In a gait trainer's leg drive, this link carries the push and pull of a crank to a lever on the thigh at about 8 cycles a minute. Its two parallel pivots are 278 mm apart: a 25 mm crank pin with a flanged dry bush, 28 mm outside and 35 mm over the flange, and a 10 mm thigh pin with one of 12 and 18 mm. The crank's peak torque of 137 Nm acts at 50 mm radius, so the link sees 2.7 kN either way at mid-stroke and more near the stroke's ends, and it leaves the guard through a slot 9.8 mm wide; 200 links a year are needed.

A flat bar fits the narrow slot, and 8 mm of thickness leaves 0.9 mm on each side. I cut the outline from S235 plate by laser. The two bush seats are then machined in one set-up, which keeps them parallel and 278 mm apart.

In push, the thin direction decides. At its narrow end the bar is 18 mm wide, giving 768 mm⁴ and a buckling load of about 20 kN, against 2.7 kN at mid-stroke. The reserve is for the higher push near the stroke's ends. The bar tapers from 22 to 18 mm.

The eyes are 44 and 28 mm across, so each flange has a full seat. Both leave 16 mm of steel beside the bore: 2,740 N / (16 × 8) = 21 MPa at mid-stroke. The bores have 0.5 mm chamfers to start the bushes.

CAD program (OpenSCAD, mm):

```openscad
// Hip link.

$fn = 96;

LEAD_IN = 0.5;
HIP_LINK_L = 278;
CRANK_BUSH_D = 28;
HIP_LINK_T = 8;
SMALL_BUSH_D = 12;

eps = 0.01;

// Two round eyes joined by their tangents.
module lever(start, start_r, end, end_r) {
    hull() {
        translate(start) circle(start_r);
        translate(end) circle(end_r);
    }
}

// A through bore with a lead-in at both mouths.
module bore(d) {
    r = d / 2;
    mouth_r = r + LEAD_IN + eps;
    rotate_extrude()
        polygon([
            [0, -eps],
            [mouth_r, -eps],
            [r, LEAD_IN],
            [r, HIP_LINK_T - LEAD_IN],
            [mouth_r, HIP_LINK_T + eps],
            [0, HIP_LINK_T + eps]
        ]);
}

module link() {
    difference() {
        linear_extrude(HIP_LINK_T) {
            lever([0, 0], 11, [HIP_LINK_L, 0], 9);
            circle(22);
            translate([HIP_LINK_L, 0]) circle(14);
        }
        bore(CRANK_BUSH_D);
        translate([HIP_LINK_L, 0, 0]) bore(SMALL_BUSH_D);
    }
}

link();
```
